- Holds one row of plastic roof tiles, to which the slope's eight other rows are glued, and the feet of a shop sign, on the sloping roof of a vending kiosk. A second purlin near the ridge shares the tiles.
- Datum: mid-length, on the face toward the tiles.
- Two 1.5 mm steel gables hold it. Their inner faces are 1,297 mm apart, and their notches take a 20 mm square section.
- Trim boards close the roof's ends, 711 mm from the datum.
- Tile screws, 4.2 mm tapping: at 180 and 530 mm on both sides.
- Sign legs, two such screws each: at -379 and -361, -77 and -59, 272 and 290 mm.
- Load: 3 kg of tiles, its share of the slope, spread along it; 3 kg of signs, and a hand's 100 N during cleaning.
- 200 pieces a year.

The worst load is 130 N at mid-span, on top of 44 N of tiles and tube spread along it. Over 1,297 mm they bend the member with 49 N m. A 20 × 20 × 2 mm box tube in S235 takes that at under 90 MPa, even tilted with the roof, and sags less than 5 mm.

I saw it to 1,400 mm, so that it passes through both gables and supports the tiles beyond them, with 11 mm left to each trim board.

All ten holes are 3.3 mm and lie on the centreline of one wall. Tapping screws cut their thread in the 2 mm steel, so the tube needs no nuts, and each screw goes in from outside. The holes are drilled in one clamping, and the tube is then welded in and coated with the roof frame.

The model, in CadQuery:

```python
"""Sign purlin, drawn about the tube's axis with the tiles toward +Z; the brief's datum lies at z = 10."""

import cadquery as cq

WIDE, HIGH, WALL = 20, 20, 2
PILOT = 3.3  # for ST4.2 tapping screws
BADGE_AT = (-370, 2160)
PURLIN_LONG = 1400
PURLIN_SCREWS = (-530, -180, 180, 530)
LEG_XS = (BADGE_AT[0], -68, 281)
LEG_SCREWS = (-9, 9)


def tube(wide, high, wall, length):
    """Box tube along X."""
    bore = cq.Workplane("XY").box(length, wide - 2 * wall, high - 2 * wall).edges("|X").fillet(0.5 * wall)
    return cq.Workplane("XY").box(length, wide, high).edges("|X").fillet(1.5 * wall).cut(bore)


LEG_SCREW_XS = [x + dx for x in LEG_XS for dx in LEG_SCREWS]
drilled = [(x, 0) for x in (*PURLIN_SCREWS, *LEG_SCREW_XS)]

# Holes in the +Z wall of the box tube
result = (
    tube(WIDE, HIGH, WALL, PURLIN_LONG)
    .faces(">Z")
    .workplane(origin=(0, 0, HIGH / 2))
    .pushPoints(drilled)
    .hole(PILOT, WALL)
)
```
